The toy megaphone on our kiosk's roof has a thin, trimmed mouth that looks unfinished. Give it a bold magenta lip.

The horn is vacuum-formed ABS. At the mouth, its outside diameter is 198 mm and its inside about 192 mm, cut flat and square to the horn's axis. That cut edge is the only seat. The mouth points outward and 17° up, roughly two metres above the floor, so people see the front and the outer edge. A cone inside the horn should stay visible. Nothing else is near.

The lip carries itself, indoors. 200 a year; the horn must not need any holes.

A flat ring glued to the cut edge hides it from the front and from the side. I cut it from 12 mm magenta acrylic by laser. The thickness makes it read as a lip from below.

The ring is 210 mm outside and 180 mm inside, a band of 15 mm. It overlaps the horn's wall by 6 mm on both sides, so a mouth trimmed slightly out of round stays covered, and the view of the cone stays open.

Solvent cement joins acrylic to ABS without holes. The ring weighs about 0.13 kg, or 1.3 N. The seat is a band roughly 3 mm wide and 1,800 mm² in area, so the joint hardly notices the load. The acrylic is annealed before bonding, since solvent can craze a laser-cut edge.

The model, in build123d:

```python
"""Horn rim."""

from build123d import *

WAY = {"x": (1, 0, 0), "y": (0, 1, 0), "z": (0, 0, 1)}
FAR = 3000  # the length of a cut through everything


def across(axis, at):
    return {"x": Plane.YZ.offset(at), "y": Plane.XZ.offset(-at), "z": Plane.XY.offset(at)}[axis]


def discs(d, *centres):
    with BuildSketch() as sketch, Locations(*(centres or [(0, 0)])):
        Circle(d / 2)
    return sketch.sketch


def plate(axis, a, b, sketch, mode=Mode.ADD):
    extrude(across(axis, a) * sketch, amount=b - a, dir=WAY[axis], mode=mode)


def cut(axis, sketch, a=-FAR, b=FAR):
    plate(axis, a, b, sketch, Mode.SUBTRACT)


def make_sheet(thick, face, *windows):
    """A flat-cut piece that stands on y = 0 and faces the front."""
    with BuildPart() as part:
        plate("y", -thick, 0, face)
        for window in windows:
            cut("y", window)
    return part.part


HORN_R = 99

result = make_sheet(12, discs(2 * HORN_R + 12), discs(2 * HORN_R - 18))
```
